Please design the upper link of a palletizing robot, 200 a year. The datum is the elbow axis: x forward, z up, y from the middle plane.

- Elbow (0, 0): a 55 mm shaft in two taper roller bearings, 55 x 100 x 22.75. Hub faces at y ±80, between ears at ±93.
- Wrist (1350, 0): the same bearings. Hub faces at ±66, between cheeks at ±78.
- Each of these four hub faces takes a seal carrier, which reaches 8 mm into the hub's bore and has six M5 screws on a 116 mm circle, the first 30° from x. A shim of 0.1 to 1 mm behind each outer ring sets the preload.
- Drive rod (-500, 0): it hangs down and swings 70° each way. Its eye is 112 mm across and 50 wide, its blade 130 x 24. The pin's seats are 58 mm, between faces at y ±54, and its head bears on the one at -54, with four M5 screws on an 81 mm circle, at 45° to x.
- Two 63 mm buffers at y ±48 meet the underside at (-245, -17).
- Four cables enter from below at (135, 14) and leave forward at (1215, 63), each time through a frame of 40 x 116 mm with an 80 x 26 window, held by two M5 screws at y ±50.

About 220 kg hang at the wrist and are lifted at up to 11.9 m/s². The rod pulls with up to 47 kN. Weight here costs torque at the shoulder.

In a hard lift the wrist pulls down with 220 × 21.7 = 4.8 kN, so the bending moment grows steadily toward the elbow. I follow it with a hollow box beam: about 313 mm deep over the elbow, 119 mm at the wrist, with 10 mm walls. The cables run inside.

Aluminium A356 keeps it light, and sand casting gives the closed shape without costly moulds at 200 a year. Two long slots in each side hold the core and let it out.

Each hub is bored from both faces to 99.94 mm, 33.5 mm deep, against a 90 mm throat, so the bearings' outer rings press in and stand on solid shoulders. M5 threads take the seal carriers, and grease holes lead in between the bearings.

The tail is a clevis with ears 26 mm thick, so the rod's pin is held on both sides. The slot leaves the eye 3 mm on each side. I thicken the floor round the cable entry, and give the exit scoop a 20 mm root radius.

CAD program (CadQuery, mm):

```python
"""Forearm."""

import math
import cadquery as cq

DOWN = (0, 0, -1)
LEFT = (0, 1, 0)
AHEAD = (1, 0, 0)
BACK = (-1, 0, 0)
PITCH = {3: 0.5, 4: 0.7, 5: 0.8, 6: 1, 8: 1.25, 10: 1.5, 12: 1.75, 16: 2}
DRAIN_THREAD = (8, 1)
DRAFT = math.tan(math.radians(1.2))
STOCK = 4  # left on castings where they are machined
LEAD_IN = 0.5
ALLOY_FIT = 0.06
TOOLING_D = 6.6  # holes that hold a casting on the machine


def polar(r, angle, centre=(0, 0)):
    return centre[0] + r * math.cos(math.radians(angle)), centre[1] + r * math.sin(math.radians(angle))


def ring_of(pcd, count, start=0, centre=(0, 0)):
    return [polar(pcd / 2, start + 360 * k / count, centre) for k in range(count)]


def plus(a, b):
    return a[0] + b[0], a[1] + b[1]


def swung(point, turn, centre=(0, 0)):
    """A point (x, z) of a link, once the link has turned forward about centre."""
    return polar(math.hypot(*point), math.degrees(math.atan2(point[1], point[0])) - turn, centre)


def on_side(point, y):
    """A point (x, z) of the side view, at y."""
    return point[0], y, point[1]


def drilling(at, along, d, depth, thread=0, pitch=0):  # thread: the tapped depth
    return at, along, d, depth, thread, pitch


def tapped(at, along, d, thread, pitch=None):
    pitch = pitch or PITCH[d]
    return drilling(at, along, d, thread + math.ceil(3 * pitch), thread, pitch)


FOREARM = 1350
CRANK = 500
FOLD = 70
EYE_R = 48
EYE_SCREWS = ring_of(81, 4, 45)
CLEVIS_HALF = 54
CLEVIS_BORE = 58
CLEVIS_EYE, CLEVIS_SLOT, CLEVIS_SWEEP = (72, 28), (69, 17), FOLD + 5  # room for the rod's eye and for its blade: radius, half width
HUB_BEARING_OUTSIDE = 100  # 30211
HUB_BORE = HUB_BEARING_OUTSIDE - ALLOY_FIT
HUB_THROAT, HUB_SEAT = 90, 33.5  # each pair stands back to back: the cups bear on the ends of the throat, this far under the hub's faces
HUB_R = 67
GLAND_SCREWS = ring_of(116, 6, 30)
ELBOW_HUB = 80
WRIST_HUB = 66
GREASE_Y, GREASE_ANGLES = 25, (-45, -95)  # grease goes in on one side of a spacer's collar, and out through a relief valve on the other
FOREARM_ROWS = [(-CRANK, -42, 58, -58, 58), (-400, -22, 120, -62, 62), (-290, -17, 205, -74, 74), (-200, -17, 274, -76, 76), (-140, -18, 292, -76, 76), (-70, -24, 291, -76, 76),
                (0, -26, 287, -76, 76), (100, 10, 280, -76, 76), (200, 38, 270, -76, 76), (350, 58, 252, -75, 75), (600, 37, 211, -70, 70), (800, 9, 172, -63, 63),
                (1000, -20, 128, -60, 60), (1200, -47, 86, -60, 60), (FOREARM, -61, 58, -60, 60)]
FOREARM_PARTING, FOREARM_CORNER, FOREARM_WALL, FOREARM_HOLLOW = 45, 12, 10, (-395, 1272)
TAIL_R, ELBOW_BOSS_R = 66, 76
SLOTS = [((78, 182), 225, -4), ((525, 133), 240, -8)]  # centre, length, tilt
SLOT_W = 52
FOREARM_PORTS, EXIT_RISE = [(135, 14), (1215, 63)], 20  # the pads where the harness enters and leaves; it leaves through a scoop, forward over the wrist hub
ENTRY_DOUBLER = [(60, 5, 4), (260, 52, 4), (135, 36, 12)]  # thickens the floor round the entry
SCOOP_R = 20  # at the scoop's root
FOREARM_TOOLING = [(-90, 110), (1000, 70)]
FRAME_SIZE, FRAME_WINDOW, FRAME_SCREWS = (40, 116), (26, 80), [(0, -50), (0, 50)]


def side(y):
    """The plane of the side view at y."""
    return cq.Plane((0, y, 0), AHEAD, (0, -1, 0))


def place(origin, z, x=None):
    x = x or (LEFT if abs(z[0]) > 0.9 else AHEAD)
    return cq.Plane(origin, x, z)


def together(shapes):
    return cq.Workplane().newObject(shapes)


def tangents(circles, inset=0):
    """For each circle of an outline: where its arc starts, its middle and where it ends."""
    normals = [math.degrees(math.atan2(b[1] - a[1], b[0] - a[0]) - math.acos((a[2] - b[2]) / math.dist(a[:2], b[:2]))) for a, b in zip(circles, [*circles[1:], circles[0]])]
    arcs = []
    for k, (x, y, r) in enumerate(circles):
        sweep = (normals[k] - normals[k - 1]) % 360 - 360 * (r < 0)
        arcs.append([polar(r - inset, normals[k - 1] + share * sweep, (x, y)) for share in (0, 0.5, 1)])
    return arcs


def outline(plane, circles, inset=0):
    arcs = tangents(circles, inset)
    path = cq.Workplane(plane).moveTo(*arcs[-1][2])
    for start, middle, end in arcs:
        path = path.lineTo(*start)
        if start != end:
            path = path.threePointArc(middle, end)
    return path.wire()


def drafted(circles, start, end):
    """A cast slab that narrows from start to end."""
    foot = outline(side(start), circles).val()
    top = outline(side(end), circles, DRAFT * abs(end - start)).val()
    return cq.Solid.makeLoft([foot, top], True)


def revolved(corners):
    """A solid of revolution from corners (radius, z)."""
    return cq.Workplane("XZ").polyline(corners).close().revolve(360, (0, 0, 0), (0, 1, 0))


def boss(centre, r, start, end, edge=0):
    """A round cast boss that narrows from start to end."""
    height = abs(end - start)
    cone = revolved([(0, 0), (r, 0), (r - DRAFT * height, height), (0, height)])
    if edge:
        cone = cone.faces(">Z").edges().fillet(edge)
    return cone.val().moved(cq.Location(place(on_side(centre, start), (0, end - start, 0), BACK)))


def bore(centre, d, start, end):
    return cq.Workplane(place(on_side(centre, start), (0, end - start, 0))).circle(d / 2).extrude(abs(end - start)).val()


def seat(centre, d, mouth, floor):
    """A bored seat with its lead-in."""
    r, depth = d / 2, abs(floor - mouth)
    room = revolved([(0, 0), (r + LEAD_IN, 0), (r, LEAD_IN), (r, depth), (0, depth)])
    return room.val().moved(cq.Location(place(on_side(centre, mouth), (0, floor - mouth, 0))))


def core_size(d, pitch):
    return round(d - pitch + 0.001, 1)


def drills(holes):
    """What drill and tap take out; threads are plain, at their major diameter."""
    cutters = []
    for at, along, d, depth, thread, pitch in holes:
        r = core_size(d, pitch) / 2
        mouth = [(d / 2, 0), (d / 2, thread), (r, thread)] if thread else [(r, 0)]
        cutter = revolved([(0, 0), *mouth, (r, depth), (0, depth + 0.6 * r)])
        cutters.append(cutter.val().moved(cq.Location(place(at, along))))
    return cutters


def hub_seat(centre, middle, half, d, land=2 * HUB_R + 24):
    """A bore right through a hub, and both its faces."""
    return [cut for s in (1, -1) for cut in (bore(centre, land, middle + s * half, middle + s * (half + 2 * STOCK)), seat(centre, d, middle + s * half, middle))]


def bearing_seats(centre, middle, half):
    """A hub's throat and faces, and the seat of a cup in each face."""
    return hub_seat(centre, middle, half, HUB_THROAT) + [seat(centre, HUB_BORE, middle + s * half, middle + s * (half - HUB_SEAT)) for s in (1, -1)]


def face_threads(points, centre, y, inward, d, length):
    return [tapped(on_side(plus(centre, p), y), (0, inward, 0), d, length) for p in points]


def frame_threads(at):
    return [tapped(at.toWorldCoords(p).toTuple(), (at.zDir * -1).toTuple(), 5, 12) for p in FRAME_SCREWS]


def frame_window(at, depth):
    window = cq.Sketch().rect(*FRAME_WINDOW).vertices().fillet(8)
    return cq.Workplane(at).placeSketch(window).extrude(depth, both=True).val()


def lug(circles, start, end):
    return outline(side(start), circles).extrude(start - end).val()


def clevis_room(way, wall=0):
    """What the drive rod sweeps about its pin, hanging down from it (way = -90); a wall adds that much all round."""
    pin, (r, half) = (-CRANK, 0), (size + wall for size in CLEVIS_SLOT)
    fan = [(*pin, r), *[(*polar(CRANK + 100, way + s * CLEVIS_SWEEP, pin), r) for s in (-1, 1)]]
    return [lug(fan, -half, half), bore(pin, 2 * (CLEVIS_EYE[0] + wall), -CLEVIS_EYE[1] - wall, CLEVIS_EYE[1] + wall)]


def grease_hole(centre, r, angle, y):
    """For a nipple or a relief valve, into the room between a hub's bearings."""
    return drilling(on_side(polar(r, angle, centre), y), on_side(polar(-1, angle), 0), DRAIN_THREAD[0], r - HUB_THROAT / 2 + 2, 9, DRAIN_THREAD[1])


def tooling(points, *walls):
    """Holes across a casting; each wall is (from y, to y)."""
    return [drilling(on_side(p, a), (0, math.copysign(1, b - a), 0), TOOLING_D, abs(b - a)) for p in points for a, b in walls]


def row_at(rows, station):
    """The sizes at a station, on a curve through the rows that never overshoots them."""
    rates = [[(v - u) / (b[0] - a[0]) for u, v in zip(a, b)] for a, b in zip(rows, rows[1:])]
    slopes = [rates[0], *([2 * p * q / (p + q) if p * q > 0 else 0 for p, q in zip(a, b)] for a, b in zip(rates, rates[1:])), rates[-1]]
    k = min(max(sum(row[0] <= station for row in rows) - 1, 0), len(rows) - 2)
    h = rows[k + 1][0] - rows[k][0]
    t = (station - rows[k][0]) / h
    return [(1 + 2 * t) * (1 - t) ** 2 * a + t * (1 - t) ** 2 * h * p + t * t * (3 - 2 * t) * b + t * t * (t - 1) * h * q for a, b, p, q in zip(rows[k], rows[k + 1], slopes[k], slopes[k + 1])]


def beam(rows, span, parting, corner, wall=0, count=60):
    """A box beam lofted through rounded sections that lean in from the parting; with a wall, the room inside it."""
    sections = []
    for k in range(count + 1):
        station, low, high, right, left = row_at(rows, span[0] + (span[1] - span[0]) * k / count)
        r = max(corner - wall, 4)
        across = (right + wall + r, parting, left - wall - r)
        circles = [(y, edge + way * (wall + DRAFT * abs(y - parting) + round_), round_) for edge, way in ((low, 1), (high, -1)) for y, round_ in zip(across[::way], (r, 0, r))]
        sections.append(outline(cq.Plane((station, 0, 0), LEFT, AHEAD), circles).val())
    return cq.Workplane(obj=cq.Solid.makeLoft(sections))


FOREARM_HUBS = [((0, 0), ELBOW_HUB, ELBOW_BOSS_R), ((FOREARM, 0), WRIST_HUB, HUB_R + 2)]
FOREARM_FRAMES = [place(on_side(FOREARM_PORTS[0], 0), DOWN, BACK), place(on_side(FOREARM_PORTS[1], 0), on_side(polar(1, EXIT_RISE), 0), on_side(polar(1, EXIT_RISE - 90), 0))]
FOREARM_NIPPLES, FOREARM_RELIEFS = ([grease_hole(centre, r - DRAFT * (FOREARM_PARTING - y), angle, y) for (centre, _, r), angle in zip(FOREARM_HUBS, GREASE_ANGLES)] for y in (GREASE_Y, -GREASE_Y))
CLEVIS_HOLES = face_threads(EYE_SCREWS, (-CRANK, 0), -CLEVIS_HALF, 1, 5, 14)
FOREARM_HOLES = [
    *[hole for at in FOREARM_FRAMES for hole in frame_threads(at)],
    *[hole for centre, half, _ in FOREARM_HUBS for s in (1, -1) for hole in face_threads(GLAND_SCREWS, centre, s * half, -s, 5, 14)],
    *CLEVIS_HOLES,
    *FOREARM_NIPPLES,
    *FOREARM_RELIEFS,
]
FOREARM_TOOLING_HOLES = tooling(FOREARM_TOOLING, (78, 45), (-78, -45))


def exit_scoop(wall=0):
    half = FRAME_SIZE[0] / 2 + 3
    corners = ((SCOOP_R, -half, SCOOP_R), (124, -half + 2, 4), (124, 2 * half, 4), (4, 2 * half, 4))
    return lug([(*swung((along, over), -EXIT_RISE, FOREARM_PORTS[1]), r + wall) for along, over, r in corners], -ELBOW_HUB, ELBOW_HUB)


def forearm_skin():
    skin = beam(FOREARM_ROWS, (-CRANK, FOREARM), FOREARM_PARTING, FOREARM_CORNER)
    for centre, half, r in FOREARM_HUBS:
        skin = skin.union(together([boss(centre, r, FOREARM_PARTING, s * (half + STOCK)) for s in (1, -1)]))
    skin = skin.union(together([boss((-CRANK, 0), TAIL_R, FOREARM_PARTING, s * (CLEVIS_HALF + STOCK + 3), 3) for s in (1, -1)]))
    skin = skin.cut(together([exit_scoop()]))
    for at in FOREARM_FRAMES:
        skin = skin.union(cq.Workplane(at).rect(FRAME_SIZE[0] + 6, FRAME_SIZE[1] + 1).extrude(-24))
    return skin


def forearm_slots():
    outlines = [[(*polar(way * (length - SLOT_W) / 2, tilt, centre), SLOT_W / 2 + 1.5) for way in (-1, 1)] for centre, length, tilt in SLOTS]
    return [drafted(ends, FOREARM_PARTING, end) for ends in outlines for end in (105, -105)]


def forearm_room():
    room = beam(FOREARM_ROWS, FOREARM_HOLLOW, FOREARM_PARTING, FOREARM_CORNER, FOREARM_WALL)
    room = room.cut(together([*clevis_room(-90, FOREARM_WALL), exit_scoop(FOREARM_WALL), lug(ENTRY_DOUBLER, -ELBOW_HUB, ELBOW_HUB)]))
    room = room.cut(together([bore((0, 0), 2 * ELBOW_BOSS_R - 8, -100, 100)]))
    room = room.union(together(forearm_slots()))
    for at in FOREARM_FRAMES:
        room = room.cut(cq.Workplane(at).rect(FRAME_SIZE[0] + 6, 2 * ELBOW_HUB).extrude(-19))
    return room.union(together([frame_window(at, 40) for at in FOREARM_FRAMES]))


arm = forearm_skin().cut(forearm_room()).cut(together(clevis_room(-90)))
for centre, half, _ in FOREARM_HUBS:
    arm = arm.cut(together(bearing_seats(centre, 0, half)))
arm = arm.cut(together(hub_seat((-CRANK, 0), 0, CLEVIS_HALF, CLEVIS_BORE, 2 * EYE_R + 4)))
arm = arm.cut(together(drills(FOREARM_HOLES + FOREARM_TOOLING_HOLES)))

result = arm
```
